Sixty a year are needed of the cross-frame that holds the drone's nose in shape at y = 168 mm from the tip and supports the battery tray. Heights z are from the ground.

At that station the hull is 197 mm wide at z = 341, with its belly at z = 246. Its two shells are 0.3 mm thick and are bonded round your edge. A 20 mm wide glass tape covers their seam inside, along the keel.

The tray's underside is at z = 296, and the tray is 124 wide. Batteries 116 wide stand on it, run through the frame's plane and reach z = 366. They are lifted out upward. The hatch's lip comes down to z = 350.

A 4 mm air-speed probe passes on the centreline at z = 277 and must be held there. The batteries weigh 3 kg; at 3.8 g they press down with about 110 N.

Since the batteries run through the frame and come out at the top, a closed ring is impossible. The frame is a U: a solid web below the tray and two arms up the flanks.

It is laser cut from 4 mm plywood, which is light, gives the shells an edge to bond to and needs no tooling. The web stands some 50 mm high, from belly to tray. A 110 N load on a web that deep is small, so the thickness follows from the glue area and handling.

The arms are 20 mm wide, which leaves room beside the batteries. They end at z = 348, just under the hatch's lip. A flat across the keel clears the seam's tape, so the frame does not rock on it. A 4.2 mm hole at z = 277 holds the probe, which is bonded in.

The model, in CadQuery:

```python
"""Nose frame. A ring with a sill for its tray. Under the hatch it is open, and ends below the lip.

z runs up from the ground; y = 0 is the middle of the plywood, which sits 168 behind the nose's tip.
"""

import math
import cadquery as cq

Y = cq.Vector(0, 1, 0)
SKIN = 0.3
EDGE_BED = 0.02  # where a square edge or a flat foot meets a sloping skin, the thin end of its wedge of filled epoxy
SKIRT = 3  # a half body runs this far past its parting, which gives the rim its draft
HULL = [
    (0, 4, 334, 338, 342, 0.55, 0.55),
    (6, 21, 319, 338, 356, 0.55, 0.55),
    (25, 41, 301, 338, 373, 0.55, 0.55),
    (70, 64, 280, 339, 395, 0.58, 0.55),
    (130, 86, 258, 340, 422, 0.62, 0.55),
    (240, 120, 226, 343, 470, 0.68, 0.55),
    (385, 150, 204, 349, 512, 0.72, 0.55),
    (550, 167, 195, 357, 533, 0.72, 0.55),
    (720, 170, 196, 367, 537, 0.7, 0.55),
    (900, 166, 206, 380, 527, 0.66, 0.55),
    (1100, 157, 226, 395, 507, 0.6, 0.58),
    (1280, 142, 248, 405, 485, 0.55, 0.62),
    (1500, 110, 277, 400, 462, 0.55, 0.68),
    (1725, 70, 300, 380, 436, 0.7, 0.78),
]
HATCH_LINE = [(-10, 357), (170, 362), (320, 379), (515, 416), (725, 474), (900, 548)]  # y, z
RIM_STEPS = (-12, -6, -1, 2, 6, 11)  # across the hatch's seam: its lip lies on the shells at the first three and under the hatch at the rest
PLAY = 0.2
FRAME, FRAME_BAND = 4, 20
BATTERY_Z = 296
PITOT_Z, PITOT_D = 277, 4


def faired(rows, share):
    """The row at a share of the way along smooth curves through the given rows."""
    steps = [math.hypot(b[0] - a[0], b[1] - a[1]) for a, b in zip(rows, rows[1:])]
    rates = [[(v - u) / h for u, v in zip(a, b)] for a, b, h in zip(rows, rows[1:], steps)]
    slopes = [rates[0], *([(p * h + q * g) / (g + h) for p, q in zip(a, b)] for a, b, g, h in zip(rates, rates[1:], steps, steps[1:])), rates[-1]]
    s, k = share * sum(steps), 0
    while k < len(steps) - 1 and s > steps[k]:
        s, k = s - steps[k], k + 1
    t, h = s / steps[k], steps[k]
    return [(1 + 2 * t) * (1 - t) ** 2 * a + t * (1 - t) ** 2 * h * p + t * t * (3 - 2 * t) * b + t * t * (t - 1) * h * q
            for a, b, p, q in zip(rows[k], rows[k + 1], slopes[k], slopes[k + 1])]


def solved(rising, value):
    """Where between 0 and 1 a rising function has this value."""
    low, high = 0, 1
    for _ in range(36):
        middle = (low + high) / 2
        low, high = (middle, high) if rising(middle) < value else (low, middle)
    return low


def bezier(poles, t):
    while len(poles) > 1:
        poles = [a + (b - a) * t for a, b in zip(poles, poles[1:])]
    return poles[0]


def beyond(poles, t):
    """The poles of a Bezier curve's part from t to its end."""
    return [bezier(poles[k:], t) for k in range(len(poles))]


def arch(marks, share, inset):
    """Seven poles of a half section, foot to crown to foot, moved inward square to the body's surface."""
    (*points, full_a, full_b), before, after = marks(share), marks(max(share - 0.001, 0)), marks(min(share + 0.001, 1))
    across = (points[2] - points[0]).normalized()
    rise = points[1] - points[0]
    rise = (rise - across * rise.dot(across)).normalized()
    for k, out in enumerate((across * -1, rise, across)):
        run = after[k] - before[k]
        points[k] = points[k] - (out * run.y - Y * run.dot(out)).normalized() * inset
    if share in (0, 1):
        points = [cq.Vector(p.x, points[1].y, p.z) for p in points]
    a, crown, b = points
    return [a, a + rise * (crown - a).dot(rise) * full_a, crown + across * (a - crown).dot(across) * full_a, crown,
            crown + across * (b - crown).dot(across) * full_b, b + rise * (crown - b).dot(rise) * full_b, b]


def hull_marks(share):
    y, half, belly, widest, back, *fullness = faired(HULL, share)
    return [cq.Vector(-SKIRT, y, belly), cq.Vector(half, y, widest), cq.Vector(-SKIRT, y, back), *fullness]


def hull_arch(y, inset=0):
    return arch(hull_marks, solved(lambda share: arch(hull_marks, share, inset)[3].y, y), inset)


def hull_section(y, thickness, inset):
    """The outline, in x and z, that fits inside the hull over a frame's thickness."""
    fore, aft = (hull_arch(y + way * thickness / 2, SKIN + EDGE_BED) for way in (-1, 1))
    moves = [(0, 1), (0.6, 1), (1, 0.6), (1, 0), (1, -0.6), (0.6, -1), (0, -1)]
    poles = [cq.Vector(min(a.x, b.x) - inset * dx, (max if dz > 0 else min)(a.z, b.z) + inset * dz, 0) for a, b, (dx, dz) in zip(fore, aft, moves)]
    lower, upper = [beyond(quarter, solved(lambda t: bezier([p.x for p in quarter], t), 0)) for quarter in (poles[:4], poles[:2:-1])]
    port = [lower, upper[::-1]]
    starboard = [[cq.Vector(-p.x, p.y, 0) for p in quarter] for quarter in (upper, lower[::-1])]
    return cq.Face.makeFromWires(cq.Wire.assembleEdges([cq.Edge.makeBezier(quarter) for quarter in port + starboard]))


def hatch_height(y):
    return faired(HATCH_LINE, solved(lambda share: faired(HATCH_LINE, share)[0], y))[1]


def frame_opening(y, sill):
    """Over the sill."""
    over = cq.Face.makePlane(400, 400, (0, sill + 200, 0), (0, 0, 1))
    return hull_section(y, FRAME, FRAME_BAND).intersect(over)


y, sill = 168, BATTERY_Z
rim_z = hatch_height(y)

outline = (
    cq.Sketch()
    .face(hull_section(y, FRAME, 0))
    .face(frame_opening(y, sill), mode="s")
    .push([(0, rim_z + RIM_STEPS[0] - 2 + 200)])
    .rect(400, 400, mode="s")
    .reset()
    .push([(0, hull_arch(y)[0].z)])
    .rect(200, 4, mode="s")  # a flat clears the seam's tape
    .reset()
    .push([(0, PITOT_Z)])
    .circle((PITOT_D + PLAY) / 2, mode="s")
    .reset()
    .clean()
)

frame = cq.Workplane("XZ").placeSketch(outline).extrude(FRAME / 2, both=True)

result = frame
```
